The shoulder hub of a robot's cast aluminium arm has an open recess 130 mm across, with eight screw heads and a grease plug at its floor, and this lid keeps weld spatter and grinding dust out of it. It sits on a flat milled ring 156 mm in outside diameter, with four M4 threads on a 143 mm circle at 45° to the arm's length, and nothing in the recess comes within 30 mm of it. Toward the elbow the milled flat runs 4 mm further out, to a wall of the arm that stands up to 7 mm above it. It holds back no grease or pressure, comes off for service, and is needed 300 times a year.

Nothing presses on the lid and nothing inside comes near it, so a flat disc is enough. It needs no rim or dish, and therefore no press tool.

It is laser-cut from 3.04 mm 5052 sheet and painted like the arm. At 156 mm diameter it weighs about 0.16 kg, a third of the same disc in steel, but it is centred on the shoulder's axis, so its weight has no lever there and the saving counts for little. What decides is that aluminium on an aluminium arm avoids a corrosion couple where the paint is scratched.

The disc covers the 156 mm ring to its edge, and stays 4 mm clear of the arm's wall toward the elbow. The four 4.5 mm holes leave 4.2 mm of metal outside them and give the M4 screws 0.25 mm of play all round, enough for a laser-cut part on drilled threads.

The part in build123d (millimetres):

```python
"""Shoulder lid."""

import math
from collections import namedtuple
from build123d import *

CLEARANCE = {3: 3.4, 4: 4.5, 5: 5.5, 6: 6.6, 8: 9, 10: 11}
Cycloid = namedtuple("Cycloid", "flange body carrier case_pcd case_screw out_pcd out_screw crank_teeth o_ring dowel")
J2_UNIT = Cycloid(190, 160, 134, 175, 8, 108, 10, 48, 123, 8)
OUTPUT_FACE = 82
J2_MOTOR_Y = -62
Hub = namedtuple("Hub", "z seat floor top recess cover unit")
J2_HUB = Hub(0, J2_MOTOR_Y + OUTPUT_FACE, 38, 83, 130, 156, J2_UNIT)
HUB_COVER_T = 3.04


def polar(r, angle):
    return r * math.cos(math.radians(angle)), r * math.sin(math.radians(angle))


def bolt_circle(pcd, count, first=0):
    return [polar(pcd / 2, first + 360 * k / count) for k in range(count)]


def prism(plane, face, height, taper=0, mode=Mode.ADD):
    extrude(plane * face, amount=height, dir=plane.z_dir, taper=taper, mode=mode)


FEATURES = []


def feature(kind, plane, **sizes):
    FEATURES.append(dict(kind=kind, plane=plane, **sizes))


def cover_spots(d):
    return bolt_circle(d - 13, 4, 45)


def with_holes(face, *holes):
    """The face less holes (spots, diameter) or (spots, width, length along x)."""
    with BuildSketch() as sketch:
        add(face)
        for spots, d, *length in holes:
            with Locations(*spots):
                if length:
                    SlotOverall(length[0], d, mode=Mode.SUBTRACT)
                else:
                    Circle(d / 2, mode=Mode.SUBTRACT)
    return sketch.face()


def sheet(plane, face, t):
    prism(plane, face, t)
    feature("sheet", plane, face=face, t=t)


def lid(d, *holes):
    with BuildPart() as plate:
        sheet(Plane.XY, with_holes(Face(Wire.make_circle(d / 2)), (cover_spots(d), CLEARANCE[4]), *holes), HUB_COVER_T)
    return plate.part


result = lid(J2_HUB.cover)
```
